Four legs carry a washing chamber on its base frame; we need eight a year. Heights are from the floor. Each leg stands on a 70 mm wide sill whose top is at 240 mm, and is joined to the outside of the chamber's 5 mm end wall. That wall reaches down to 860 mm at the front legs and 650 mm at the rear ones, and up to 1,514 mm. The front legs also support the chamber's rim plate, whose underside is at 1,514 mm. The rear legs stand behind that plate, and a 3 mm cap is welded onto the top of each. Between the end wall and the neighbouring frame there are 107 mm. If the rear pair takes everything, one leg carries 6,500 N. Hot alkaline liquid may drip on it.

The leg has to fill the height from sill to rim, 1,514 − 240 = 1,274 mm, and give the end wall a flat face to weld to. I use 70 × 70 × 3 mm square tube in 304, which stands the drips without paint. It matches the sill's width, so its foot can be welded all round, and it leaves 37 mm of the 107 mm gap.

Strength doesn't decide the section. The tube has about 780 mm² of metal, so 6,500 N gives 8 MPa, and the free length under the front wall is only 620 mm.

The rear legs could stop lower, but one length for all four needs one saw setting. Both ends are cut square and there are no holes.

The model, in CadQuery:

```python
"""Chamber leg. z = 0 is its foot, 240 mm above the floor; FLOOR below is the height of the sill's top."""

import cadquery as cq

TUBE_R = 2
TUBE = 70
FRAME = (TUBE, TUBE, 3)
BASE = (TUBE, 140, 3)
FORK = (200, 100, 4)
FORK_TOP = FORK[1]
FLOOR = FORK_TOP + BASE[1]
RIM_Z = 1520
RIM_T = 6
UNDER_RIM = RIM_Z - RIM_T

length = UNDER_RIM - FLOOR

w, h, wall = FRAME
bore = (
    cq.Workplane("XY")
    .rect(w - 2 * wall, h - 2 * wall)
    .extrude(length)
    .edges("|Z")
    .fillet((TUBE_R - 1) * wall)
)

result = (
    cq.Workplane("XY")
    .rect(w, h)
    .extrude(length)
    .edges("|Z")
    .fillet(TUBE_R * wall)
    .cut(bore)
)
```
